- Closes the light slot in the nose of a pool robot and spreads a small lamp's light, so that people at the pool's edge see that it is running.
- Datum: the slot's middle, on the shell's outer face.
- Slot: upright, 9.1 mm wide and 66.1 mm high at the outer face, with rounded ends. The wall is 3.3 mm thick, curved, and leans back by about 10 mm over the slot's height.
- Light arrives from the end of a 4.4 mm rod, 17 mm above the middle, 2.5 mm to one side and 7 mm behind the outer face. The rod slants 24° sideways, so its nearest edge is only 6.1 mm behind that face.
- Water stands on both sides; it need not seal.
- It goes in from the front, in one push, and must survive knocks against pool walls.
- 100,000 a year.

The lens must be clear, tough against knocks and springy enough to snap in. Polycarbonate does all three, moulded with a slide on each side for the barbs.

It is a shallow tray that follows the shell's curve. The face is 1.8 mm thick. A bezel about 1.7 mm wider than the slot all round covers its edge and stops the lens from being pushed through.

The side walls reach 6 mm into the robot, about 0.1 mm short of the rod's nearest edge, and are 1.6 mm thick. Should they touch it, the long, thin rod gives way. Each has one barb, 12 mm long at mid height, that catches about 0.4 mm behind the shell's wall. The walls bend inward as it goes in.

One rod would show as a single bright dot, so ten cross ribs stand behind the face, 6 mm apart, to scatter the light up and down. They are only 3.4 mm wide and stop short of the side walls, which would otherwise be too stiff to snap.

The model, in CadQuery:

```python
"""Lens. The upright light window, with a raised bezel and a barb on each side. Its cross ribs spread the light; they stop short of the side walls, which must flex. Drawn in its place in the robot: x runs across, -y is forward and z is up; the slot's middle on the shell's outer face is at (0, -203, 138)."""

import math
import cadquery as cq

DRAFT = 0.6
RIB_COVE = 0.6
RIM, RIM_RISE, WIDEST_Y, TAIL_TAPER = 241, 0.045, -30, 0.03
RIM_ROW = (RIM, 156, -177, 168, 3.1, 4.4)
HULL = [(85, 189, -209, 210, 3.3, 4.4), (140, 186, -204, 204, 3.3, 4.4), (195, 175, -193, 189, 3.3, 4.4), RIM_ROW, (RIM + 8, 152, -174, 164, 3.1, 4.4)]
SHELL_WALL = 3.3
LENS, LENS_Z = (9, 66, 4.4), 138  # width, height, corner radius; z of the middle
LENS_FRONT, LENS_BACK = -212, -184  # y
LENS_RIBS = range(111, 168, 6)  # z
LENS_BARB, LENS_CATCH = (132, 144), [(3.5, 0.2), (4.95, 0.2), (4.95, 0.6), (4.2, 2.4), (3.5, 2.4)]  # from z to z; x, and depth behind the shell's wall


def even(rows, count):
    """Rows at even steps of their first size, on curves that pass through the given rows and never overshoot them."""
    rates = [[(v - u) / (b[0] - a[0]) for u, v in zip(a, b)] for a, b in zip(rows, rows[1:])]
    slopes = [rates[0], *([2 * p * q / (p + q) if p * q > 0 else 0 for p, q in zip(a, b)] for a, b in zip(rates, rates[1:])), rates[-1]]
    out = []
    for i in range(count):
        s = rows[0][0] + (rows[-1][0] - rows[0][0]) * i / (count - 1)
        k = min(sum(r[0] <= s for r in rows), len(rows) - 1) - 1
        h = rows[k + 1][0] - rows[k][0]
        t = (s - rows[k][0]) / h
        out.append([(1 + 2 * t) * (1 - t) ** 2 * a + t * (1 - t) ** 2 * h * p + t * t * (3 - 2 * t) * b + t * t * (t - 1) * h * q for a, b, p, q in zip(rows[k], rows[k + 1], slopes[k], slopes[k + 1])])
    return out


def girth(row, inset=0.0):
    """The body's outline at one of its rows, moved in by inset. It lies parallel to the rim."""
    height, half, front, rear, front_power, rear_power = row

    def spot(angle):
        c, s = math.cos(angle), math.sin(angle)
        depth, power = (rear - WIDEST_Y, rear_power) if s > 0 else (WIDEST_Y - front, front_power)
        reach = (abs(c) ** power + abs(s) ** power) ** (-1 / power)
        y = WIDEST_Y + depth * reach * s
        return cq.Vector(half * reach * c * (1 - TAIL_TAPER * max(reach * s, 0) ** 2), y, 0)

    angles = [math.radians(90 + 10 * k) for k in range(36)]
    spots = [spot(a) + (spot(a - 0.01) - spot(a + 0.01)).normalized().cross(cq.Vector(0, 0, inset)) for a in angles]
    points = [cq.Vector(p.x, p.y, height + RIM_RISE * p.y) for p in spots]
    return cq.Wire.assembleEdges([cq.Edge.makeSpline(points, periodic=True, parameters=list(range(37)))])


def hull(inset=0.0):
    """The shell's outer shape, or the room inside it."""
    return cq.Solid.makeLoft([girth(row, inset) for row in even(HULL, 7)])


def lens_outline(grow):
    width, height, radius = LENS
    return cq.Sketch().rect(width + 2 * grow, height + 2 * grow).vertices().fillet(radius + grow)


def lens_slot(front_grow, back_grow):
    """The lens's outline drawn along y, moved outward by front_grow at its front and back_grow at its back."""
    return (
        cq.Workplane("XZ", origin=(0, LENS_BACK, LENS_Z))
        .placeSketch(
            lens_outline(back_grow),
            lens_outline(front_grow).moved(cq.Location(cq.Vector(0, 0, LENS_BACK - LENS_FRONT))),
        )
        .loft(ruled=True)
    )


narrowing = (LENS_BACK - LENS_FRONT) * math.tan(math.radians(DRAFT))
shell_room = hull(SHELL_WALL)


def behind(z):
    """The y of the shell's inner face at height z, in the middle of its front."""
    line = cq.Edge.makeLine(cq.Vector(0, -250, z), cq.Vector(0, -100, z))
    return min(v.Y for v in line.intersect(shell_room).Vertices())


# bezel and body
bezel = lens_slot(1.8, 1.8).intersect(hull(-1.3)).cut(hull(-0.1))
body = lens_slot(0, -narrowing).intersect(hull(-0.7)).cut(hull(6))

# barbs
catches = []
for z in LENS_BARB:
    y = behind(z)
    catches.append(cq.Wire.makePolygon([cq.Vector(x, y + depth, z) for x, depth in LENS_CATCH], close=True))
barb = cq.Workplane(obj=cq.Solid.makeLoft(catches, True))

# the room behind the window, with its front edges rounded
room = (
    lens_slot(-1.6 - narrowing, -1.6)
    .intersect(hull(0.5))
    .faces("<Y")
    .edges()
    .fillet(RIB_COVE)
)

# cross ribs
strip = lens_slot(-2.8, -2.8).intersect(hull(0.2)).cut(hull(1.4))
ribs = (
    cq.Workplane("XZ", origin=(0, -180, 0))
    .pushPoints([(0, z) for z in LENS_RIBS])
    .rect(18, 1)
    .extrude(40)
    .intersect(strip)
)

lens = body.union(bezel).union(barb).union(barb.mirror("YZ")).cut(room).union(ribs)

result = lens
```
